Top, sides and lower edges of a countertop oven are enclosed by this piece. Datum: x from the left, y back from the front, z up from the counter; mm.

- Outside: 390 wide, z 30–208.
- Front frame: rim 388.8 wide, z 30–207.4, ending 19 behind a face of radius 430 centred on y 430, z 34. The cover starts 12 behind that face.
- Back panel: inside at y 230. M3 screws at x 6 and 384, z 60 and 160; also x 100 and 290, z 199.
- Roof tab: 10 wide, at x 195 against the back panel.
- Feet: M3 screws at x 20.5 and 369.5, y 25.5 and 204.5; each has a 3 × 1.4 key 17.75 nearer mid-depth.
- Base: lies on the cover's lower edges.
- Warm air leaves high on both sides, but heater leads at y 124 on the left stay covered.
- Earthed through its screws. 300,000 a year.

Folding one sheet into an inverted U gives top and sides without a joint. It is 0.6 mm DC01, pierced, embossed and blanked flat, then folded and powder coated.

The lower edges turn under by 30 mm, past the foot screws at 20.5 mm, so each foot clamps cover and base together. Slots beside them take the feet's keys. At the back, flanges of 14 mm on top and 10 mm at the sides meet the panel, with a 14 mm gap for the roof's tab. Their drawn collars are tapped M3 and masked from the paint, which lets the screws earth the cover.

The front edge follows the frame's arc and laps its rim by 7 mm. Each side has a field sunk 2.4 mm, which stiffens it. The right one has twelve slots of 32 × 4.5 mm. The left has seven, and stays shut for 25 mm either side of the heater leads.

CAD program (FreeCAD, mm):

```python
"""Cover."""

import FreeCAD as App
import Part
from FreeCAD import Vector

WIDTH, DEPTH, BOTTOM, TOP = 390, 230, 30, 208
T, BEND = 0.6, 1  # body sheet and its inside bend radius
TOP_R = 15
FACE_R, FACE_Z = 430, 34  # the front is an arc that stands upright at FACE_Z
SEAM, LAP = 12, 7  # the cover begins SEAM behind the face and laps the frame's rim
TURN_UNDER, UNDER_R, SIDE_FLANGE, TOP_FLANGE, ROOF_TAB = 30, 7, 10, 14, 10  # the cover's flanges
VENT_Y, VENT_Z, VENT_FIELD, VENT_SUNK = 142, 159.5, (136, 42, 3), 2.4  # the field is sunk no deeper than the sheet can be embossed
VENTS, VENT_PITCH, VENT_L, VENT_W = 12, 11, 32, 4.5
CLEAR = 3.4
THREAD = 3
COLLAR = 0.8
HEATER_Y = 124
FOOT_X = 20.5
FOOT_Y = 25.5
HEEL, KEY = 18.5, (3, 1.5, 2.5)  # a key on the heel stands in a slot of cover and base

FEET = [(x, y) for y in (FOOT_Y, DEPTH - FOOT_Y) for x in (FOOT_X, WIDTH - FOOT_X)]
COVER_SCREWS = [(x, z) for x in (6, WIDTH - 6) for z in (60, 160)]
SPACERS = [(x, TOP - 9) for x in (100, WIDTH - 100)]

X, Y, Z = Vector(1, 0, 0), Vector(0, 1, 0), Vector(0, 0, 1)


def box(x0, x1, y0, y1, z0, z1):
    return Part.makeBox(x1 - x0, y1 - y0, z1 - z0, Vector(x0, y0, z0))


def fillet(solid, radius, along, where):
    """Rounds the straight edges along an axis whose middles pass the test."""
    edges = [
        e for e in solid.Edges
        if abs(e.tangentAt(e.FirstParameter).dot(along)) > 0.999 and where(e.CenterOfMass)
    ]
    return solid.makeFillet(radius, edges)


def slot(length, width, height):
    """A slot along X, centred on the origin and rising along Z."""
    r = width / 2
    a = length / 2 - r
    outline = Part.Wire([
        Part.LineSegment(Vector(-a, -r, 0), Vector(a, -r, 0)).toShape(),
        Part.Arc(Vector(a, -r, 0), Vector(a + r, 0, 0), Vector(a, r, 0)).toShape(),
        Part.LineSegment(Vector(a, r, 0), Vector(-a, r, 0)).toShape(),
        Part.Arc(Vector(-a, r, 0), Vector(-a - r, 0, 0), Vector(-a, -r, 0)).toShape(),
    ])
    return Part.Face(outline).extrude(Vector(0, 0, height))


def key_slots():
    """Slots for the feet's keys."""
    reach = FOOT_Y + HEEL - KEY[1] / 2
    places = [(x, y) for x in (FOOT_X, WIDTH - FOOT_X) for y in (reach, DEPTH - reach)]
    width = KEY[1] + 0.5
    key_slot = slot(KEY[0] + width, width, 4)
    return [key_slot.translated(Vector(x, y, BOTTOM - 2)) for x, y in places]


def emboss(length, width, corner, height):
    """A stamped emboss along X, by the sizes of its top, with walls at 45 degrees."""
    y, z = length / 2 + height, width / 2 + height
    # a straight root of half a sheet lies below the foot
    block = fillet(box(-T / 2, height, -y, y, -z, z), corner + height, X, lambda c: True)
    rim = [e for e in block.Edges if e.CenterOfMass.x > height - 0.01]
    return block.makeChamfer(height, rim)


def behind_face(back=0):
    """All that lies behind the curved front."""
    return Part.makeCylinder(FACE_R, 2 * WIDTH, Vector(-WIDTH / 2, FACE_R + back, FACE_Z), X)


RIGHT_VENTS = [(k - (VENTS - 1) / 2) * VENT_PITCH for k in range(VENTS)]
LEFT_VENTS = [y for y in RIGHT_VENTS if abs(VENT_Y + y - HEATER_Y) > 25]  # the field stays shut over the heaters' lead

end = DEPTH - T - BEND

# roof, sides and the flanges turned under
cover = box(0, WIDTH, 0, end, BOTTOM, TOP)
cover = fillet(cover, TOP_R, Y, lambda c: c.z > TOP - 1)
cover = fillet(cover, UNDER_R, Y, lambda c: c.z < BOTTOM + 1)
inside = box(T, WIDTH - T, 0, end, BOTTOM + T, TOP - T)
inside = fillet(inside, TOP_R - T, Y, lambda c: c.z > TOP - 1)
inside = fillet(inside, UNDER_R - T, Y, lambda c: c.z < BOTTOM + 1)
cover = (
    cover.cut(inside)
    .cut(box(TURN_UNDER, WIDTH - TURN_UNDER, 0, end, BOTTOM - 1, BOTTOM + 1))
    .common(behind_face(SEAM))
    .cut(box(-1, WIDTH + 1, 0, SEAM + LAP + 0.5, 0, BOTTOM + 3))  # clears the frame's rim
)

# rear flanges, with a gap for the roof's tab
length = (WIDTH - ROOF_TAB) / 2 - TOP_R - 5
for x in (TOP_R + 3, (WIDTH + ROOF_TAB) / 2 + 2):
    flange = box(x, x + length, end - 1, DEPTH, TOP - TOP_FLANGE, TOP)
    flange = fillet(flange, BEND + T, X, lambda c: c.y > end and c.z > TOP - 1)
    hollow = box(x, x + length, end - 1, DEPTH - T, TOP - TOP_FLANGE, TOP - T)
    hollow = fillet(hollow, BEND, X, lambda c: c.y > end and c.z > TOP - 1)
    cover = cover.fuse(flange.cut(hollow))

z0, z1 = BOTTOM + UNDER_R + 3, TOP - TOP_R - 3
flange = box(0, SIDE_FLANGE, end - 1, DEPTH, z0, z1)
flange = fillet(flange, BEND + T, Z, lambda c: c.x < 1 and c.y > end)
hollow = box(T, SIDE_FLANGE, end - 1, DEPTH - T, z0, z1)
hollow = fillet(hollow, BEND, Z, lambda c: c.x < 1 and c.y > end)
flange = flange.cut(hollow)
cover = cover.fuse(flange).fuse(flange.mirror(Vector(WIDTH / 2, 0, 0), X)).removeSplitter()

# sunk vent fields
raised = emboss(*VENT_FIELD, VENT_SUNK).translated(Vector(T, VENT_Y, VENT_Z))
sunk = raised.translated(Vector(-T, 0, 0))
vent = slot(VENT_L, VENT_W, VENT_SUNK + 1).rotated(Vector(0, 0, 0), Y, 90)
for angle, vents in ((0, LEFT_VENTS), (180, RIGHT_VENTS)):
    # the right field is the left one turned about the middle of the cover
    middle = Vector(WIDTH / 2, VENT_Y, 0)
    slots = [
        vent.translated(Vector(T, VENT_Y + y, VENT_Z)).rotated(middle, Z, angle)
        for y in vents
    ]
    cover = (
        cover.fuse(raised.rotated(middle, Z, angle))
        .cut(sunk.rotated(middle, Z, angle))
        .cut(slots)
    )

# drawn and tapped collars on the far face of the sheet under each screw's head
collars = [
    Part.makeCylinder((THREAD + T) / 2, COLLAR, Vector(x, DEPTH - T - COLLAR, z), Y)
    for x, z in COVER_SCREWS + SPACERS
]
threads = [
    Part.makeCylinder(THREAD / 2, 4, Vector(x, DEPTH - 2, z), Y)
    for x, z in COVER_SCREWS + SPACERS
]
foot_holes = [Part.makeCylinder(CLEAR / 2, 4, Vector(x, y, BOTTOM - 2)) for x, y in FEET]
cover = cover.fuse(collars).cut(threads).cut(foot_holes).cut(key_slots())

result = cover
Part.show(result)
```
